This is the shaft of a servo motor, turning at up to 6,000 rpm. Stations are in mm behind the flange face.

- Output: 14 k6 from -30 to 0, with an M5 thread in its end. A belt pulls 300 N across at -23; 100 N along; 7.7 Nm peak.
- A pressed collar, 14.98 bore, from 0 to 15.
- Bearings 15 x 11 mm at 15 and at 204. The rear one locates the shaft both ways.
- Rotor core, bore 20.08, from 52 to 132, on two opposite keys 6 x 70 mm. A pressed end plate, 4 mm thick and 19.97 in bore, lies at each end.
- Brake hub, bore 19, from 152 to 162.5, on a 5 x 10 mm key. It slides for adjustment.
- Encoder: 1:10 taper, 9.25 mm at the mouth and 10 long, entering the rear end at 222, drawn in by an M5 screw at 5 Nm.

Dry inside. 5,000 a year.

Everything has to slide on from one end or the other, so the diameters fall away from a single shoulder, 24 mm across, at 45 to 48 mm. The front end plate stops against it. Behind it follow 20.02 mm for the core, 18.98 for the sliding brake hub and 15.01 for the bearing; ahead of it 20, 15.01 and 14.006.

The belt bends the shaft most at the front bearing: 300 N x 43.5 mm on a 15 mm section gives 39 MPa. That stress reverses at every turn, so fatigue decides: plain C45 bears about 250 MPa of it, and still some 100 MPa under a pressed-on ring. It yields above 300 MPa, so it needs no hardening for strength.

It is turned from bar, then the keyways are milled, the core's two opposite each other for balance. Seats and taper are ground true to each other, since encoder and rotor must share the bearings' axis. A groove behind the rear bearing takes a circlip. The wall round the taper is only about 2.9 mm, and the encoder's screw loads it to an estimated 250 MPa.

The part in build123d (millimetres):

```python
"""Shaft."""

from math import radians, tan
from build123d import *

SHIELD_L = 19
FRONT_L = 32
STACK_L = 82
REAR_L = 51
FRONT_AT = SHIELD_L
STACK_AT = FRONT_AT + FRONT_L
REAR_AT = STACK_AT + STACK_L
PEDESTAL_AT = REAR_AT + REAR_L
LEAD_IN = 0.4
BEARING_FIT = 0.01
PITCH = {2.5: 0.45, 3: 0.5, 4: 0.7, 5: 0.8}
DRILL_POINT = 140
HOT_PRESS = 0.02  # what the brass end plates outgrow their seat by when hot
CORE_L = 80
CORE_SEAT_D = 20 + HOT_PRESS
END_PLATE_T = 4
CORE_AT = STACK_AT + (STACK_L - CORE_L) / 2
BEARING, REAR_BEARING_AT = (15, 35, 11), 204
BORE_CLIP, SHAFT_CLIP, CLIP_PLAY = (37, 30.2, 1.5), (14.3, 18.2, 1), 0.1
SEAL = (20, 37, 4)
SEAL_AT = 2
TRACK_T = 5.5
WAVE_ROOM = 2
TRACK_AT = SEAL_AT + SEAL[2]
FRONT_CLIP_AT = TRACK_AT + TRACK_T
WAVE_AT = FRONT_CLIP_AT + BORE_CLIP[2]
FRONT_BEARING_AT = WAVE_AT + WAVE_ROOM
SHAFT_CLIP_AT = REAR_BEARING_AT + BEARING[2]
BRAKE_L = 32
BRAKE_HUB_L = 10.5
BRAKE_SEAT_D = 19
HUB_PLAY = 0.02
BRAKE_AT = PEDESTAL_AT - BRAKE_L
TAPER_D = 9.25
TAPER_L = 10
TAPER = 0.1
END_D, END_L, CENTRE_D, CENTRE_THREAD_L = 14, 30, 7.8, 12.5
END_FIT = 0.006
SHAFT_END_AT, FRONT_STEP_D, SHOULDER_D, SHOULDER_L, REAR_STEP_D, RELIEF_D = 222, 20, 24, 3, 19.8, 18.8
TAPER_DEPTH, ENCODER_THREAD_L = TAPER_L + 1, 22
CORE_KEY = (6, 4, 70, 2.5)
HUB_KEY = (5, 5, 10, 3)
CORE_KEY_AT, HUB_KEY_AT = CORE_AT + CORE_L / 2, BRAKE_AT + BRAKE_HUB_L / 2
CORE_KEY_Y, HUB_KEY_Y = CORE_SEAT_D / 2 - CORE_KEY[3], BRAKE_SEAT_D / 2 - HUB_KEY[3]
CORE_SEAT_AT, CORE_SEAT_END = CORE_AT - END_PLATE_T, CORE_AT + CORE_L + END_PLATE_T + 1
END_STEP_AT = 0.5


def lean(length, angle):
    return length * tan(radians(angle))


THREAD_L = {2.5: 4, 3: 6.5, 4: 12}  # depth that each tap goes to


def half_section(points, rounds=None):
    """The section through (radius, z) points, to revolve; rounds gives the radius at a point's index."""
    with BuildSketch(Plane.XZ) as sketch:
        with BuildLine():
            Polyline(*points, close=True)
        make_face()
        for index, radius in (rounds or {}).items():
            fillet(sketch.vertices().sort_by_distance((*points[index], 0))[0], radius)
    return sketch.sketch


def ring_section(bore, outside, start, end, radius=0):
    points = [(bore / 2, start), (outside / 2, start), (outside / 2, end), (bore / 2, end)]
    return half_section(points, dict.fromkeys(range(4), radius) if radius else None)


def to_axis(contour):
    """The section between a turned contour and the axis."""
    return half_section([(0, contour[0][1]), *contour, (0, contour[-1][1])])


def drilled(d, depth):
    """A blind hole from the origin along -z, with the drill's point."""
    with BuildPart() as hole:
        revolve(half_section([(0, 0), (d / 2, 0), (d / 2, -depth), (0, -depth - lean(d / 2, 90 - DRILL_POINT / 2))]), Axis.Z)
    return hole.part


def tap_drill(size, depth):
    """Diameter and depth of the hole under a thread."""
    return size - PITCH[size], depth + 3 * PITCH[size]


def tapped(size, depth=None):
    depth = depth or THREAD_L[size]
    with BuildPart() as hole:
        add(drilled(*tap_drill(size, depth)))
        Cylinder(size / 2, depth, align=(Align.CENTER, Align.CENTER, Align.MAX))
    return hole.part


def facing_front(points, z=0):
    return [Location((x, y, z), (180, 0, 0)) for x, y in points]


JOURNAL_D = BEARING[0] + BEARING_FIT
SHAFT_STEPS = [(END_D + END_FIT, END_STEP_AT, True), (JOURNAL_D, FRONT_BEARING_AT + BEARING[2], True),
               (FRONT_STEP_D, CORE_SEAT_AT - SHOULDER_L, False), (SHOULDER_D, CORE_SEAT_AT, False), (CORE_SEAT_D, CORE_SEAT_END, True),
               (REAR_STEP_D, BRAKE_AT - 1.5, False), (BRAKE_SEAT_D - HUB_PLAY, BRAKE_AT + BRAKE_HUB_L + 1.5, True),
               (RELIEF_D, REAR_BEARING_AT, False), (JOURNAL_D, SHAFT_END_AT, True)]


def shaft_contour(grind=0):
    """(radius, station) from the front end to the rear one; grind is the stock left on the ground seats."""
    radii = [d / 2 + grind * ground for d, _, ground in SHAFT_STEPS]
    contour, start = [], -END_L
    for before, r, after, (_, end, _) in zip([0, *radii], radii, [*radii[1:], 0], SHAFT_STEPS):
        front, rear = (step if step < LEAD_IN else min(LEAD_IN, 0.4 * step) for step in (r - before, r - after))
        contour += [(r - front, start), (r, start + LEAD_IN)] if front > 0 else [(r, start)]
        contour += [(r, end - LEAD_IN), (r - rear, end)] if rear > 0 else [(r, end)]
        start = end
    return list(dict.fromkeys((round(r, 4), z) for r, z in contour))


CENTRE_CONE = [(CENTRE_D / 2, -END_L), (2, -END_L + lean(CENTRE_D / 2 - 2, 60))]
TAPER_BORE = [(TAPER_D / 2 + 0.25, SHAFT_END_AT), ((TAPER_D - 0.5 * TAPER) / 2, SHAFT_END_AT - 0.5),
              ((TAPER_D - TAPER * TAPER_DEPTH) / 2, SHAFT_END_AT - TAPER_DEPTH)]
CORE_KEYWAY, HUB_KEYWAY = [(width, floor, middle - (length - width) / 2, middle + (length - width) / 2)
                           for (width, _, length, _), floor, middle in ((CORE_KEY, CORE_KEY_Y, CORE_KEY_AT), (HUB_KEY, HUB_KEY_Y, HUB_KEY_AT))]

with BuildPart() as shaft:
    revolve(to_axis(shaft_contour()), Axis.Z)
    revolve(ring_section(SHAFT_CLIP[0], SHOULDER_D, SHAFT_CLIP_AT, SHAFT_CLIP_AT + SHAFT_CLIP[2] + CLIP_PLAY), Axis.Z, mode=Mode.SUBTRACT)
    for contour in (CENTRE_CONE, TAPER_BORE):
        revolve(to_axis(contour), Axis.Z, mode=Mode.SUBTRACT)
    with Locations(facing_front([(0, 0)], -END_L)):
        add(tapped(5, CENTRE_THREAD_L), mode=Mode.SUBTRACT)
    with Locations((0, 0, SHAFT_END_AT)):
        add(tapped(5, ENCODER_THREAD_L), mode=Mode.SUBTRACT)
    # The core's two keys lie opposite each other, so that they balance
    for side, (width, floor, start, end) in ((1, CORE_KEYWAY), (-1, CORE_KEYWAY), (1, HUB_KEYWAY)):
        with BuildSketch(Plane((0, side * floor, (start + end) / 2), x_dir=(0, 0, 1), z_dir=(0, side, 0))):
            SlotCenterToCenter(end - start, width)
        extrude(amount=width, mode=Mode.SUBTRACT)

result = shaft.part
```
